A geared stepper drives a feed screw on a moving carriage, and this part holds the motor. Datum: the screw's axis and the carriage's rear face. The carriage's underside is 27 mm below the axis, with M4 threads 30 mm ahead, ±17 mm. The motor's face belongs 47 mm behind; it has a 22 mm spigot and M3 threads on a 31 mm square, weighs 0.43 kg with its centre 32 mm back, and reacts 0.8 N m. A 19 mm coupling reaches 39 mm behind. A 4 mm dog hangs down and travels from 19 to 44 mm ahead. Two limit switches need M2 threads: 54.1 mm ahead at x -2.25 and 7.25, and 8.9 mm ahead at x -7.25 and 2.25. A 6 mm key in the underside, 62 mm ahead, must be kept in. It works at -30 °C in frost. Plan for 400 a year.

Motor, switches and key all refer to the carriage's underside, so one L-shaped sheet can serve them all. Its foot runs from 68 mm ahead, where it covers the key, to 47 mm behind, where an upright takes the motor's face.

I use stainless 304 for the frost, 2.66 mm thick and 52 mm wide. The M2 threads have more than six turns in that thickness, of which M2 x 8 screws through the 6.4 mm switches engage four. Where the foot leaves the carriage, the motor's weight gives 4.2 N x 79 mm / 61 mm³ = 5.4 MPa, and its torque about 6.5 MPa in shear. The weight pulls the foot down off the underside, so bending is highest at the M4 screws, where the slot and holes leave 36 mm of width: 4.2 N x 109 mm / 42 mm³ = 10.9 MPa. That is still far below the 200 MPa or so at which 304 yields.

The dog passes through a slot 7 mm wide and 32 mm long, which gives it 1.5 mm on each side and at both ends of its travel. The spigot hole is 22.5 mm, the motor holes 3.4 mm and the foot holes 4.5 mm, so the motor can be centred on the screw before tightening. One laser program and one bend give the shape, and the M2 threads are drilled and tapped.

CAD program (FreeCAD, mm):

```python
"""Motor bracket. Its foot also keeps the feed key in.

The screw's axis is the y axis, which runs back; the carriage's rear face is at y = 102.
"""

import FreeCAD as App
import Part
from FreeCAD import Vector
import math

Y = Vector(0, 1, 0)
Z = Vector(0, 0, 1)
FEED_OUT = 12
FEED_BACK = 13
CARRIAGE_HALF = 25
CARRIAGE_LOW = -27
CYLINDER = 40
CYLINDER_BORE = 24
KEY_Y = 40
DOG, DOG_Y, LIMIT_TIP, LIMIT_PUSH, LIMIT_SCREWS = 4, 70, (-2.5, 8.9), 0.8, [(-4.75, 0), (4.75, 0)]
BRACKET_SCREWS = [(s * 17, 72) for s in (-1, 1)]
MOTOR_Y = 149
BRACKET_T = 2.66
LIMITS = [
    App.Placement(Vector(0, DOG_Y, CARRIAGE_LOW - BRACKET_T), App.Rotation(Z, turn))
    * App.Placement(Vector(-LIMIT_TIP[0], LIMIT_PUSH - LIMIT_TIP[1] - DOG / 2 - run, 0), App.Rotation())
    for turn, run in ((0, FEED_OUT), (180, FEED_BACK))
]
MOTOR_SCREWS = [(a * 15.5, b * 15.5) for a in (-1, 1) for b in (-1, 1)]  # NEMA 17


def holes(d, depth, way, places):
    """Drills for holes that start at the places, on a face that looks that way."""
    return [Part.makeCylinder(d / 2, depth, p, -way) for p in places]


def folded(start, corner, top, t, amount, radius=1):
    """Bent sheet whose outside runs along y to the corner, then up; the inner radius is in thicknesses."""
    y, z = corner
    inner, outer = radius * t, (radius + 1) * t
    cy, cz = y - outer, z + outer
    c = math.sqrt(0.5)

    def at(py, pz):
        return Vector(-amount, py, pz)

    section = Part.Wire([
        Part.makeLine(at(start, z), at(cy, z)),
        Part.Arc(at(cy, z), at(cy + outer * c, cz - outer * c), at(y, cz)).toShape(),
        Part.makeLine(at(y, cz), at(y, top)),
        Part.makeLine(at(y, top), at(y - t, top)),
        Part.makeLine(at(y - t, top), at(y - t, cz)),
        Part.Arc(at(y - t, cz), at(cy + inner * c, cz - inner * c), at(cy, z + t)).toShape(),
        Part.makeLine(at(cy, z + t), at(start, z + t)),
        Part.makeLine(at(start, z + t), at(start, z)),
    ])
    return Part.Face(section).extrude(Vector(2 * amount, 0, 0))


def dog_way():
    """The slot through which the feed's dog reaches the limit switches."""
    r = (DOG + 3) / 2
    middle = DOG_Y + (FEED_BACK - FEED_OUT) / 2
    y0 = middle - (FEED_OUT + FEED_BACK) / 2
    y1 = middle + (FEED_OUT + FEED_BACK) / 2
    z = -CYLINDER_BORE / 2
    slot = Part.Wire([
        Part.makeLine(Vector(r, y0, z), Vector(r, y1, z)),
        Part.Arc(Vector(r, y1, z), Vector(0, y1 + r, z), Vector(-r, y1, z)).toShape(),
        Part.makeLine(Vector(-r, y1, z), Vector(-r, y0, z)),
        Part.Arc(Vector(-r, y0, z), Vector(0, y0 - r, z), Vector(r, y0, z)).toShape(),
    ])
    return Part.Face(slot).extrude(Vector(0, 0, -CYLINDER))


low = CARRIAGE_LOW
bracket = folded(KEY_Y - 6, (MOTOR_Y, low - BRACKET_T), 22, BRACKET_T, CARRIAGE_HALF + 1)
cuts = holes(4.5, BRACKET_T, Z, [Vector(x, y, low) for x, y in BRACKET_SCREWS])
cuts += holes(2, BRACKET_T, -Z, [limit.multVec(Vector(x, y, 0)) for limit in LIMITS for x, y in LIMIT_SCREWS])
cuts.append(dog_way())
cuts += holes(22.5, BRACKET_T, Y, [Vector(0, MOTOR_Y, 0)])
cuts += holes(3.4, BRACKET_T, Y, [Vector(x, MOTOR_Y, z) for x, z in MOTOR_SCREWS])

result = bracket.cut(cuts)
Part.show(result)
```
